This panel closes the space between a washer cart's two handle tubes and stores its four spray tips. Take x from the centre plane, y rearward and z up from the floor.

The tubes are 32 mm across, with axes at x = ±193.5. They stand upright at y 611 up to a corner at z 685. There they turn back, rising at 30 degrees, with a bend radius of 64 mm on the axis.

Each tip sits in a rubber grommet made for a 19 mm hole and has a collar 32 mm across, which wet fingers must grasp. The tips belong on the sloping part, within reach of the user.

An 8 mm rod hook is welded upright to the panel's back at x = -166, from z 565 to 625. Hose and goggles hang on it, and it must carry 30 N at its end, y 716. Rain and spray reach everything. Yearly need: 20,000.

The panel has to follow two bent tubes without a gap that weld must fill. Its front face lies 11 mm ahead of the tubes' axes, and its bend is concentric with theirs, at 73.5 mm inside. At 361.2 mm wide, its edges meet the tubes' round flanks along the whole height.

It is DC01 sheet, 1.5 mm thick. The blank is cropped from strip of exactly that width, so the two edges at the tubes need no trimming. It is pierced flat and then rolled to the bend.

The four 19 mm holes are 66 mm apart, which leaves 34 mm between collars for fingers. They lie 50 mm up the slope from the tubes' corner, so their edges start 3.5 mm beyond the bend and stay round.

The hose hook's moment is 30 N x 115 mm = 3.4 N·m. The hook stands close to the left tube, so that load has a short way into the weld. Powder coating follows welding.

The model, in FreeCAD:

```python
"""Panel."""

from math import cos, radians, sin, tan

import FreeCAD as App
import Part
from FreeCAD import Vector

TUBE_R = 64
HANDLE_Y = 611
ELBOW_Z = 685
HANDLE_RISE = 30
PANEL_T, PANEL_W, PANEL_Z, PANEL_OUT, PANEL_TOP = 1.5, 361.2, 505, 11, 86
PANEL_R = TUBE_R + PANEL_OUT - PANEL_T
PANEL_Y = HANDLE_Y - PANEL_OUT
BEND_Y, BEND_Z = HANDLE_Y + TUBE_R, ELBOW_Z - TUBE_R * tan(radians(90 - HANDLE_RISE) / 2)
TIP_PITCH = 66
TIP_Y = 50
GROMMET_HOLE = 19
TIP_X = [TIP_PITCH * (k - 1.5) for k in range(4)]


def on_slope(along, out):
    """The (y, z) of a point up the handle's slope from the elbow and out from it."""
    a = radians(HANDLE_RISE)
    return HANDLE_Y + along * cos(a) - out * sin(a), ELBOW_Z + along * sin(a) + out * cos(a)


def on_bend(radius, angle):
    """The (y, z) of a point around the centre of the panel's bend."""
    a = radians(angle)
    return BEND_Y + radius * cos(a), BEND_Z + radius * sin(a)


BEND_END = 90 + HANDLE_RISE
BEND_MIDDLE = (180 + BEND_END) / 2

# the normal of the panel's sloping face
SLOPE = Vector(0, -sin(radians(HANDLE_RISE)), cos(radians(HANDLE_RISE)))

side = -PANEL_W / 2
outer_foot = Vector(side, PANEL_Y, PANEL_Z)
outer_start = Vector(side, PANEL_Y, BEND_Z)
outer_middle = Vector(side, *on_bend(PANEL_R + PANEL_T, BEND_MIDDLE))
outer_end = Vector(side, *on_bend(PANEL_R + PANEL_T, BEND_END))
outer_top = Vector(side, *on_slope(PANEL_TOP, PANEL_OUT))
inner_top = Vector(side, *on_slope(PANEL_TOP, PANEL_OUT - PANEL_T))
inner_end = Vector(side, *on_bend(PANEL_R, BEND_END))
inner_middle = Vector(side, *on_bend(PANEL_R, BEND_MIDDLE))
inner_start = Vector(side, PANEL_Y + PANEL_T, BEND_Z)
inner_foot = Vector(side, PANEL_Y + PANEL_T, PANEL_Z)

profile = Part.Wire([
    Part.LineSegment(outer_foot, outer_start).toShape(),
    Part.Arc(outer_start, outer_middle, outer_end).toShape(),
    Part.LineSegment(outer_end, outer_top).toShape(),
    Part.LineSegment(outer_top, inner_top).toShape(),
    Part.LineSegment(inner_top, inner_end).toShape(),
    Part.Arc(inner_end, inner_middle, inner_start).toShape(),
    Part.LineSegment(inner_start, inner_foot).toShape(),
    Part.LineSegment(inner_foot, outer_foot).toShape(),
])
panel = Part.Face(profile).extrude(Vector(PANEL_W, 0, 0))

grommet_holes = [
    Part.makeCylinder(
        GROMMET_HOLE / 2,
        3 * PANEL_T,
        Vector(x, *on_slope(TIP_Y, PANEL_OUT - 2 * PANEL_T)),
        SLOPE,
    )
    for x in TIP_X
]

result = panel.cut(grommet_holes)
Part.show(result)
```
